- Outer half of the right arm's cover on a waitress-shaped robot; a steel tube inside carries the tray.
- Datum: the point where the tube's axis turns down at the shoulder. Both halves meet on the upright plane through the tube's axis. They are bonded there, over eight tabs behind the seams; ribs bonded in at elbow and wrist centre them on the tube.
- Tube, 22 mm: drops 346 mm to the elbow, then runs forward, rising 14.5 degrees, to 392 mm ahead.
- Tray frame: a flat plate 34 mm outside the meeting plane, beside the hand and wrist.
- Two 10 mm square rails of that frame cross the arm's whole width, 276 and 420 mm ahead, their undersides 234 mm below the datum. The tray's floor lies 218 mm below it.
- Two 12 mm steel bosses run from tube to plate, 334 and 378 mm ahead; a cable crosses 308 mm ahead. Each gets a soft 20 mm collar or free room.
- The arm should read as a sleeve, elbow and flat hand.
- Carries no load but itself; guests touch it.
- Quantity: 150 a year; little money for tools.

Since the tube does the work, this can be a thin skin: 3 mm ABS, vacuum-formed, trimmed and painted. The sheet thins as it stretches: the upper arm's outline is 159 mm long on a width of 116 mm, so a 3 mm wall takes 4 mm sheet there (3 x 159 / 116). Elbow, forearm and hand are deeper for their width and come out thinner: the hand's outline is 90 mm long on a height of 48 mm, which leaves about 2.1 mm (4 x 48 / 90). Parting the arm through the tube's axis makes each half a shallow dish, 47 mm deep at the elbow, and lets it close round the tube after the cable is drawn in.

Upper arm and forearm have oval sections, which fall away from the parting by themselves. The elbow is a barrel of 47 mm radius with a domed end. Its rim would be straight, so it leans 2 degrees to leave the tool, and 4 mm blends run it into both limbs.

The hand is kept to 30 mm from the parting, which leaves 4 mm to the tray's plate; the wrist is 31 mm at the plate's rear edge, which leaves 3 mm. The wrist passes 6 mm under the rear rail, the fingertips end 7 mm behind the front one, and the hand's top stays 8 mm under the tray. Three 20 mm holes, drilled on the tube's line, pass the two bosses and the cable. They are well over the bosses' 12 mm, so the shell never takes tray load.

CAD program (CadQuery, mm):

```python
"""Right arm outer. The origin lies on the meeting plane, 1254 mm straight below the brief's datum; the hand points to -x, y points outward and z up."""

import math
import cadquery as cq

WALL = 3
SEAM = 0.09  # each half stops this short of its parting, for the bond line
DRAFT = 2  # the elbow barrel's rim leans in from the parting by this angle
UPPER_ARM = ((912, -17, 47, 28, 2), (950, -26, 60, 32, 2), (1080, -31, 72, 38, 2.1), (1190, -38, 78, 41, 2.2), (1245, -40, 77, 41, 2.2),
             (1280, -31, 66, 36, 2.1), (1299, -9, 45, 22, 2), (1306, 9, 27, 7, 2))
FOREARM = ((-12, 869, 937, 32, 2), (30, 877, 952, 35, 2), (130, 904, 976, 35, 2), (228, 934, 1000, 32, 2.1), (310, 961, 1020, 30, 2.4),
           (365, 979, 1027, 30, 2.8), (389, 986, 1027, 27, 2.6), (401, 994, 1022, 18, 2.3), (406, 1002, 1016, 9, 2.1), (408, 1007, 1011, 2, 2))
ELBOW, ELBOW_R, ELBOW_W, ELBOW_DOME, ELBOW_EDGE = (19, 905), 47, 47, 110, 8  # barrel: centre x and z, radius, half length, radii of its ends and edges
ELBOW_BLEND = 4  # between barrel, upper arm and forearm
TUBE_ELBOW_Z = 908
TUBE_RISE = 14.5
HAND_BOSS_X = (-334, -378)
HAND_LEAD_X = -308
PALM_HOLE = 20


def through(rows):
    """A function of 0..1 that runs smoothly through the rows."""
    steps = [math.hypot(b[0] - a[0], max(abs(v - u) for u, v in zip(a[1:4], b[1:4]))) for a, b in zip(rows, rows[1:])]
    rates = [[(v - u) / h for u, v in zip(a, b)] for a, b, h in zip(rows, rows[1:], steps)]
    slopes = [*rates, rates[-1]]
    for _ in range(30):
        for k, (g, h) in enumerate(zip(steps, steps[1:]), 1):
            slopes[k] = [(3 * (h * p + g * q) - h * a - g * b) / (2 * (g + h)) for p, q, a, b in zip(rates[k - 1], rates[k], slopes[k - 1], slopes[k + 1])]
        for end, beside in ((0, 1), (-1, -2)):
            slopes[end] = [(3 * p - a) / 2 for p, a in zip(rates[end], slopes[beside])]
    run = [0]
    for h in steps:
        run.append(run[-1] + h)

    def row(f):
        k = min(max(sum(r <= f * run[-1] for r in run) - 1, 0), len(steps) - 1)
        t, h = (f * run[-1] - run[k]) / steps[k], steps[k]
        return [(1 + 2 * t) * (1 - t) ** 2 * a + t * (1 - t) ** 2 * h * p + t * t * (3 - 2 * t) * b + t * t * (t - 1) * h * q
                for a, b, p, q in zip(rows[k], rows[k + 1], slopes[k], slopes[k + 1])]
    return row


def skin(rows):
    """The point at (0..1 up, angle round from the back), a depth under the surface."""
    row = through(rows)

    def outer(f, a):
        z, front, back, half, n = row(f)
        c, s = math.cos(a), math.sin(a)
        r = (abs(c) ** n + abs(s) ** n) ** (-1 / n)
        return cq.Vector((front + back) / 2 + r * c * (back - front) / 2, r * s * half, z)

    def point(f, a, depth=0, e=1e-4):
        if not depth:
            return outer(f, a)
        return outer(f, a) - (outer(f, a + e) - outer(f, a - e)).cross(outer(f + e, a) - outer(f - e, a)).normalized() * depth
    return point


def ring(points):
    return cq.Wire.assembleEdges([cq.Edge.makeSpline(points, periodic=True, parameters=list(range(len(points) + 1)))])


def limb(rows, depth):
    """The closed body of an upper arm or forearm, shrunk by depth all round. Its sections crowd toward the round end."""
    levels, around, sections = 32, 20, []
    point = skin(rows)
    for i in range(levels + 1):
        f = i / levels * (1.8 - 0.8 * i / levels)
        points = [point(f, 2 * math.pi * (k / around + 0.75), depth) for k in range(around)]
        if i in (0, levels):
            z = sum(q.z for q in points) / around
            points = [cq.Vector(p.x, p.y, z) for p in points]
        sections.append(ring(points))
    return cq.Workplane(obj=cq.Solid.makeLoft(sections))


def elbow_barrel(depth):
    """The elbow's barrel with domed ends, shrunk by depth all round."""
    radius, dome, draft = ELBOW_R - depth, ELBOW_DOME - depth, math.radians(DRAFT)
    dome_y = ELBOW_W - ELBOW_DOME
    corner = math.asin((radius - dome_y * math.tan(draft)) * math.cos(draft) / dome) - draft  # where dome and rim meet, as an angle from the axis
    (mid_x, mid_y), (rim_x, rim_y) = [(dome * math.sin(a), dome_y + dome * math.cos(a)) for a in (corner / 2, corner)]
    return (
        cq.Workplane("XY", origin=(ELBOW[0], 0, ELBOW[1]))
        .moveTo(0, depth - ELBOW_W)
        .threePointArc((mid_x, -mid_y), (rim_x, -rim_y))
        .lineTo(radius, 0)
        .lineTo(rim_x, rim_y)
        .threePointArc((mid_x, mid_y), (0, ELBOW_W - depth))
        .close()
        .revolve(360, (0, 0, 0), (0, 1, 0))
        .edges(cq.selectors.RadiusNthSelector(0))
        .fillet(ELBOW_EDGE - depth)
    )


def arm_body(depth=0):
    """The solid arm about its own parting, shrunk by depth all round."""
    centre = cq.Vector(ELBOW[0], 0, ELBOW[1])
    return (
        limb(UPPER_ARM, depth)
        .union(elbow_barrel(depth))
        .union(limb(FOREARM, depth).rotate((0, 0, 0), (0, 1, 0), -90))
        .edges("%BSPLINE")
        .filter(lambda e: (e.positionAt(0.5) - centre).Length < 2 * ELBOW_R)
        .fillet(ELBOW_BLEND + depth)
    )


def hand_z(x):
    """Height of the arm tube's axis in the forearm."""
    return TUBE_ELBOW_Z - x * math.tan(math.radians(TUBE_RISE))


outer_side = cq.Workplane("XZ").workplane(offset=SEAM).center(-150, 1080).rect(800, 800).extrude(100)
palm_holes = (
    cq.Workplane("XZ")
    .pushPoints([(x, hand_z(x)) for x in (HAND_LEAD_X, *HAND_BOSS_X)])
    .circle(PALM_HOLE / 2)
    .extrude(60)
)

result = arm_body().intersect(outer_side).cut(arm_body(WALL)).cut(palm_holes).mirror("XZ")
```
